- Canopy over the batteries and electronics of a crop-spraying drone. 200 a year.
- Datum: the flat hub plate's top face and centre. The plate is 322 mm across.
- It must clear two packs that together measure 180 x 136 mm, with tops 62 mm up and corners rounded 5 mm. It must also clear a 48 mm receiver centred 30 mm off the axis, with its top 105 mm up.
- Four studs stand at radius 148 mm, 90° apart: 4 mm shanks, 7 mm heads, undersides of the heads 4.5 mm above the plate.
- Eight short foam strips at the same radius push the canopy up. They are 4 mm thick and should end up 3 mm thick.
- It comes off by hand without tools and must not turn loose in flight. Warm air leaves under its edge.
- Sun, rain and spray mist, -15 to 40 °C.

This is a thin shell, 200 a year, so I vacuum form it over a raised tool and rout the holes and edge. ASA stands sunlight. The skin is 2 mm, part of a ball of 142 mm radius. It is 280 mm across at the foot. At the height of the packs' tops the inside then has a radius of 114 mm, and their corners would reach 113 mm even without the rounding. The wall still leans about 10° at the foot, so it releases from the tool, and a 4 mm radius leads into a flat brim 310 mm across.

Each stud gets a keyhole: 8 mm passes the head, and a 5 mm slot takes the shank after a 4.5° turn. Round the slot's end I sink a seat 0.5 mm deep. The foam lifts the dome until the heads lie in these seats, so it has to be pressed down before it can turn. With the brim 3 mm above the plate, air escapes between the strips.

The model, in CadQuery:

```python
"""Dome. Its z = 0 is the underside of the brim, 3 mm above the hub plate's top face."""

import math
import cadquery as cq

BAY_ANGLES = [45 * k for k in range(8)]
POST_R = 148
DOME_R, DOME_H, BRIM_R, DOME_T, BRIM_BLEND = 140, 118, 155, 2, 4
KEYHOLE_D, KEYHOLE_W, KEYHOLE_TURN, STUD_SEAT = 8, 5, 4.5, 0.5


def polar(radius, angle):
    return radius * math.cos(math.radians(angle)), radius * math.sin(math.radians(angle))


POST_SPOTS = [polar(POST_R, a) for a in BAY_ANGLES]
DOME_BALL = (DOME_R**2 + DOME_H**2) / (2 * DOME_H)
STUD_SPOTS, KEYHOLE_SPOTS = POST_SPOTS[::2], [polar(POST_R, a - KEYHOLE_TURN) for a in BAY_ANGLES[::2]]

BALL_Z = DOME_T + DOME_H - DOME_BALL
# The blend meets the ball at this angle above the ball's equator
BLEND_ANGLE = math.degrees(math.asin((DOME_T + BRIM_BLEND - BALL_Z) / (DOME_BALL + BRIM_BLEND)))
BLEND_X = polar(DOME_BALL + BRIM_BLEND, BLEND_ANGLE)[0]


def on_ball(wall, angle):
    """A point of the section, so far inside the dome's skin."""
    x, z = polar(DOME_BALL - wall, angle)
    return x, BALL_Z + z


middle = (BLEND_ANGLE + 90) / 2
dome = (
    cq.Workplane("XZ")
    .moveTo(0, DOME_T + DOME_H)
    .threePointArc(on_ball(0, middle), on_ball(0, BLEND_ANGLE))
    .tangentArcPoint((BLEND_X, DOME_T), relative=False)
    .lineTo(BRIM_R, DOME_T)
    .lineTo(BRIM_R, 0)
    .lineTo(BLEND_X, 0)
    .tangentArcPoint(on_ball(DOME_T, BLEND_ANGLE), relative=False)
    .threePointArc(on_ball(DOME_T, middle), (0, DOME_H))
    .close()
    .revolve(360, (0, 0), (0, 1))
)

# Keyholes: a round entry, and a slot from it to the stud
entries = cq.Workplane("XY").pushPoints(KEYHOLE_SPOTS).circle(KEYHOLE_D / 2).extrude(DOME_T)
slot_length = 2 * POST_R * math.sin(math.radians(KEYHOLE_TURN / 2)) + KEYHOLE_W
slots = (
    cq.Workplane("XY")
    .polarArray(POST_R * math.cos(math.radians(KEYHOLE_TURN / 2)), -KEYHOLE_TURN / 2, 360, len(STUD_SPOTS))
    .slot2D(slot_length, KEYHOLE_W, 90)
    .extrude(DOME_T)
)
seats = (
    cq.Workplane("XY", origin=(0, 0, DOME_T))
    .pushPoints(STUD_SPOTS)
    .circle(KEYHOLE_D / 2)
    .extrude(-STUD_SEAT)
)

result = dome.cut(entries).cut(slots).cut(seats)
```
